A motion platform stands on three corners. This part is the corner's contact with the concrete floor. Ninety are needed a year, for a dry hall.

Datum: the post's centre; y points outward.
- A steel post, 240 mm square, stands on it with its lower end 8 mm above the floor.
- A steel floor strip, 8 mm thick, joins each side at x = ±120, from y = -180 to 220.
- Two ribs stand on it outside the post, from y = 120 to 214. Their inner faces are at x = ±58, their outer faces at ±66.
- Two M16 anchors, at least 80 mm apart, with 30 mm washers, go between the ribs.
- An M12 lifting eye in a boss of 34 mm diameter stands beside the ribs; its thread reaches below the boss.
- Load: about 4 kN down and 0.5 kN sideways.

Post, strips and ribs are steel and never come apart, so the foot is S235 and is welded to them. The strips set its thickness at 8 mm and its outline at 240 x 400 mm. A flat outline with round holes suits laser cutting, with no tool to pay for.

The anchor holes are 18 mm, at x = ±40 and y = 172. That gives the 80 mm spacing, and a 30 mm washer ends at x = 55, 3 mm short of the rib. The rib is 18 mm from the hole's centre, which leaves room for a socket of 34 mm diameter.

The eye's hole is 13.5 mm, at x = -95 and y = 196, so the end of its thread can pass into the plate. The boss then lies 7 mm inside the nearest edge, which leaves a ledge for its weld.

Two 9 mm holes under the post hold the plate while its free edges are broken. The post covers them afterwards.

The model, in CadQuery:

```python
"""Foot."""

import cadquery as cq

CLEARANCE = {3: 3.4, 4: 4.5, 5: 5.5, 6: 6.6, 8: 9, 10: 11, 12: 13.5}
PEDESTAL = 240
SOLE_T, FOOT_IN, FOOT_OUT = 8, 180, 220
TOOLING_D = 9
FOOT_TOOLING = [(0, -80), (0, 80)]
ANCHOR_D, ANCHORS = 18, [(-40, 172), (40, 172)]  # for M16 floor anchors, five diameters apart
EYE_AT = (-95, 196)
FOOT_OUTLINE = [(-PEDESTAL / 2, -FOOT_IN), (PEDESTAL / 2, -FOOT_IN), (PEDESTAL / 2, FOOT_OUT), (-PEDESTAL / 2, FOOT_OUT)]

foot = (
    cq.Workplane("XY")
    .polyline(FOOT_OUTLINE)
    .close()
    .extrude(SOLE_T)
    .faces(">Z")
    .workplane(origin=(0, 0, SOLE_T))
    .pushPoints(ANCHORS)
    .hole(ANCHOR_D)
    .faces(">Z")
    .workplane(origin=(0, 0, SOLE_T))
    .pushPoints([EYE_AT])
    .hole(CLEARANCE[12])
    .faces(">Z")
    .workplane(origin=(0, 0, SOLE_T))
    .pushPoints(FOOT_TOOLING)
    .hole(TOOLING_D)
)

result = foot
```
